- Drives a 15 mm wide HTD 5M belt from a servo motor to an equal pulley of 28 teeth. That one has flanges and guides the belt.
- All distances from the motor's mounting face: shaft 14 mm, ending at 30; belt middle at 24.5.
- A bought locking bush grips shaft and pulley: 26 mm outside, 20 long, then a collar 31 x 2.5 with screw heads 3 high, worked from the free end. It should sit wholly on the shaft.
- Between 5 and 10 mm lies a steel plate with a 40 mm hole; a larger plate's face is at 13.
- The endless belt must slide on sideways with the pulley already tight.
- Torque 1.27 N m, 3.8 peak, 3,000 rpm. 600 a year.

The shaft is short for this belt line. A bush level with the teeth would reach 37 mm, 7 beyond the shaft's end. I sink it by 7 mm: a recess of 32 mm takes collar and screw heads, and a 36 mm hub extends the bore the same distance toward the motor. The hub turns inside the plate's 40 mm hole with 2 mm all round.

The teeth run the full 20 mm and there are no flanges, so the belt slides straight on. The other pulley keeps it in line.

Under the tooth roots, at 19.5 mm radius, the recess leaves 3.5 mm of metal. Peak belt pull is only 3.8/0.0223 = 170 N.

6061 keeps the inertia down. The blank is turned with its bore, and the teeth are milled from each end. Anodising hardens the flanks; the bore is masked so the bush grips bare metal.

CAD program (build123d, mm):

```python
"""Motor pulley. Without flanges, so that the belt slides on. Its hub reaches into the steel plate's 40 mm hole, and the bush's collar seats in the recess.

z = 0 is the belt's middle, 24.5 from the motor's mounting face; +z points to the shaft's free end.
"""

from math import acos, cos, degrees, pi, radians, sin
from build123d import *

EDGE = 0.5
MOTOR_SHAFT_L = 30
TEETH = 28
BELT_PITCH = 5
CORD_DEPTH = 0.57
GROOVE_R, GROOVE_H, TOOTH_R = 1.65, 2.2, 0.45
PULLEY_FACE, PULLEY_BORE, PULLEY_SPIGOT = 17, 26, 36
FLANGE_T = 1.5
RIM_BORE = 32
BELT_X = -24.5
BUSH_COLLAR_T = 2.5
UP = (0, 0, 1)
DOWN = (0, 0, -1)
UNDER = (Align.CENTER, Align.CENTER, Align.MAX)
PITCH_R = TEETH * BELT_PITCH / pi / 2
PULLEY_R = PITCH_R - CORD_DEPTH
PULLEY_L = PULLEY_FACE + 2 * FLANGE_T
BUSH_SUNK = PULLEY_L / 2 + BUSH_COLLAR_T - BELT_X - MOTOR_SHAFT_L  # the motor's bush lies wholly on its shaft


def polar(radius, angle):
    return radius * cos(radians(angle)), radius * sin(radians(angle))


def at(point, way):
    """A place whose z axis points the given way."""
    return Plane(point, z_dir=way).location


def level(points, z, way=UP):
    """Places of an (x, y) pattern on a level face."""
    return [at((x, y, z), way) for x, y in points]


def drill(places, d, depth):
    with Locations(*places):
        Cylinder(d / 2, depth, align=UNDER, mode=Mode.SUBTRACT)


def seat(places, d, depth):
    """A bore with its lead-in."""
    drill(places, d, depth)
    with Locations(*places):
        Cone(d / 2 - EDGE, d / 2 + EDGE, 2 * EDGE, align=UNDER, mode=Mode.SUBTRACT)


def tooth_points():
    """One pitch of the pulley, about a groove on +x: crest, round, groove, round, crest."""
    hollow, reach = Vector(PULLEY_R - GROOVE_H + GROOVE_R, 0), PULLEY_R - TOOTH_R
    angle = degrees(acos((hollow.X ** 2 + reach ** 2 - (GROOVE_R + TOOTH_R) ** 2) / (2 * hollow.X * reach)))
    flank = hollow + (Vector(polar(reach, angle)) - hollow).normalized() * GROOVE_R
    return [polar(PULLEY_R, -angle), (flank.X, -flank.Y), (PULLEY_R - GROOVE_H, 0), (flank.X, flank.Y),
            polar(PULLEY_R, angle), polar(PULLEY_R, 360 / TEETH - angle)]


def pulley_section():
    with BuildSketch() as section:
        with BuildLine():
            for k in range(TEETH):
                p = [Vector(point).rotate(Axis.Z, k * 360 / TEETH) for point in tooth_points()]
                RadiusArc(p[0], p[1], -TOOTH_R)
                ThreePointArc(p[1], p[2], p[3])
                RadiusArc(p[3], p[4], -TOOTH_R)
                RadiusArc(p[4], p[5], -PULLEY_R)
        make_face()
    return section.sketch


end = PULLEY_L / 2
with BuildPart() as pulley:
    extrude(pulley_section(), end, both=True)
    with Locations((0, 0, -end)):
        Cylinder(PULLEY_SPIGOT / 2, BUSH_SUNK, align=UNDER)
    drill(level([(0, 0)], end), RIM_BORE, BUSH_SUNK)
    seat(level([(0, 0)], end - BUSH_SUNK) + level([(0, 0)], -end - BUSH_SUNK, DOWN), PULLEY_BORE, PULLEY_L)

result = pulley.part
```
